- Lies between a gas burner and the cooking grate. It keeps grease off the flames and spreads the heat.
- Datum: the burner's centre line, at the plate's seat; x across, z up.
- Burner: a looped tube with two legs at x = ±65, 25 mm thick, top at z = -52. Its neck comes in through the front wall at x = 0, under the plate's front end. Between the legs, the middle of the loop is open for 128 mm to the front and to the rear of the point midway between the walls. Grease must not drop on it; it may fall inside or outside the loop.
- Seats: level ledges 16 mm deep along the front and rear walls, which are 423 mm apart. The ledges exist only beyond x = ±112.
- Room: 304 mm wide, as a second plate lies beside it; grate at z = 85.
- The user lifts it out by hand for cleaning.
- It may reach 500 °C.
- 4,000 a year.

Grease has to be led away from two tube legs, so the plate has a ridge over each, peaking at x = ±65 and 35 mm high. The flanks slope at more than 30 degrees. Grease runs either into the flat valley in the middle or on to the flat lands at the edges. Three slots drain the valley inside the burner's loop, and six in each land drain outside it. All are 48 x 8 mm.

The valley is level, and its front slot stops 122 mm short of the front end. With open ends, some grease would run off there on to the burner's neck. So a dam closes the valley at each end, as the plate can be laid in either way round. The dams are 1.2 mm stainless 304, cut to fit the flanks; they stand 10 mm above the valley's floor and lie within the plate's length.

Grease can still drip on to the neck through the gap between plate and front wall, which is 6 mm at most. The plate needs play there to grow, so it cannot close the gap; whether these drips are acceptable is the lead engineer's choice.

The outer lands, from x = ±120 to ±150, are also what rests on the ledges.

At 500 °C aluminium would sag, so the plate is 1.2 mm stainless 304. It then grows 417 x 18e-6 x 480 = 3.6 mm in length; at 417 mm long it has 6 mm of play between the walls. Nothing fixes it, so it lifts out.

It is laser-cut, deburred all round, as bare hands lift it, and folded on a brake. The ridges are open enough for the punch, and no press tool is needed. The dams are laser-cut and deburred too, and TIG-welded tight along floor and flanks after folding.

The part in CadQuery (millimetres):

```python
"""Heat plate."""

import cadquery as cq

SHEET = 1.2
HEAT_W = 300
HEAT_L = 417
HEAT_RIDGE = 35
HEAT_LAND = 30
HEAT_SLOT = (48, 8)
HEAT_SLOT_PITCH = 62
DAM_H = 10  # above the valley's floor
BURNER_R = 65

half = [(HEAT_LAND / 2, 0), (BURNER_R, HEAT_RIDGE), (HEAT_W / 2 - HEAT_LAND, 0), (HEAT_W / 2, 0)]  # a ridge over each leg of the burner
path = [cq.Vector(x, z) for x, z in [(-x, z) for x, z in half[::-1]] + half]

# the upper side of the sheet, mitred at the bends
runs = [(b - a).normalized() for a, b in zip(path, path[1:])]
lefts = [cq.Vector(-d.y, d.x) for d in runs]
top = [p + (m + n) * (SHEET / (1 + m.dot(n))) for p, m, n in zip(path, lefts[:1] + lefts, lefts + lefts[-1:])]


def at_bend(edge, *heights):
    """Whether an edge lies at one of the heights, away from the sheet's ends."""
    c = edge.Center()
    return abs(c.x) < HEAT_W / 2 - 1 and any(abs(c.z - h) < 0.01 for h in heights)


ridge_top = max(p.y for p in top)
plate = (
    cq.Workplane("XZ")
    .polyline(path + top[::-1])
    .close()
    .extrude(HEAT_L / 2, both=True)
    # outside of the bends
    .edges("|Y")
    .filter(lambda e: at_bend(e, 0, ridge_top))
    .fillet(2 * SHEET)
    # inside of the bends
    .edges("|Y")
    .filter(lambda e: at_bend(e, SHEET, HEAT_RIDGE))
    .fillet(SHEET)
)

side_slots = (
    cq.Workplane("XY")
    .rarray(HEAT_W - HEAT_LAND, HEAT_SLOT_PITCH, 2, 6)
    .slot2D(*HEAT_SLOT, angle=90)
    .extrude(SHEET)
)
valley_slots = (  # the valley drains inside the burner's loop
    cq.Workplane("XY")
    .rarray(1, HEAT_SLOT_PITCH, 1, 3)
    .slot2D(*HEAT_SLOT, angle=90)
    .extrude(SHEET)
)

# a dam at each end of the valley keeps grease off the burner's neck; its edges reach into the sheet, as welded
foot = HEAT_LAND / 2
head = foot + (DAM_H + SHEET / 2) * (BURNER_R - foot) / HEAT_RIDGE
dam = (
    cq.Workplane("XZ", origin=(0, HEAT_L / 2, 0))
    .polyline([(-foot, SHEET / 2), (foot, SHEET / 2), (head, SHEET + DAM_H), (-head, SHEET + DAM_H)])
    .close()
    .extrude(SHEET)
)
other_dam = dam.rotate((0, 0, 0), (0, 0, 1), 180)

result = plate.cut(side_slots).cut(valley_slots).union(dam).union(other_dam)
```
